Along each side of a sweeper's brush chamber, the gap between the bodywork and the ground has to be closed against dust and flying grit by something that may rub on the paving. Taking distances ahead of the rear axle and heights above the ground, it hangs on the outside of a steel cover that ends 100 high and runs from 532 to 210, with four M6 nuts at 502, 408, 327 and 250, all 122 high, under a clamping strip; it should reach back as close as it can to the rear tyre, 350 in diameter, and pass under a side panel whose lower edge is 112 high from 206 rearward. It must be possible to lower it as it wears, and 400 are needed a year.

Natural rubber bends away from stones and stands the rubbing. At 3 mm it is die cut from flat sheet, with holes and outline in one stroke.

The skirt is 360 long and hangs to 12 above the ground. It ends 172 ahead of the axle, where its upper corner clears the tyre by about 10. The last 38 mm are only 108 high, so this tail slips under the side panel with 4 to spare. The rest reaches up to 140, behind the clamping strip.

Wear is dealt with by four upright slots, 7 wide for the M6 screws. When new, the skirt hangs with the screws at the bottom of the slots. Loosened, it can be let down by 8, and then it is clamped again. The corners are rounded to 3.

The part in CadQuery (millimetres):

```python
"""Skirt."""

import cadquery as cq

RUBBER = 3
DOOR_SEAM = -206
SKIRT_SCREWS, SKIRT_SCREW_Z = (-502, -408, -327, -250), 122

FLAP_HOLE = 7
SKIRT_X, COVER_REAR = (-532, -172), DOOR_SEAM - 4
SKIRT_LINE = [(SKIRT_X[0], 12), (SKIRT_X[1], 12), (SKIRT_X[1], 108), (COVER_REAR, 108), (COVER_REAR, 140), (SKIRT_X[0], 140)]
SKIRT_SLOTS = [(x, SKIRT_SCREW_Z + 8 / 2) for x in SKIRT_SCREWS]  # it is let down as it wears

skirt = cq.Workplane("XZ").polyline(SKIRT_LINE).close().extrude(RUBBER).edges("|Y").fillet(3)
slots = cq.Workplane("XZ").pushPoints(SKIRT_SLOTS).slot2D(8 + FLAP_HOLE, FLAP_HOLE, 90).extrude(RUBBER)

result = skirt.cut(slots)
```
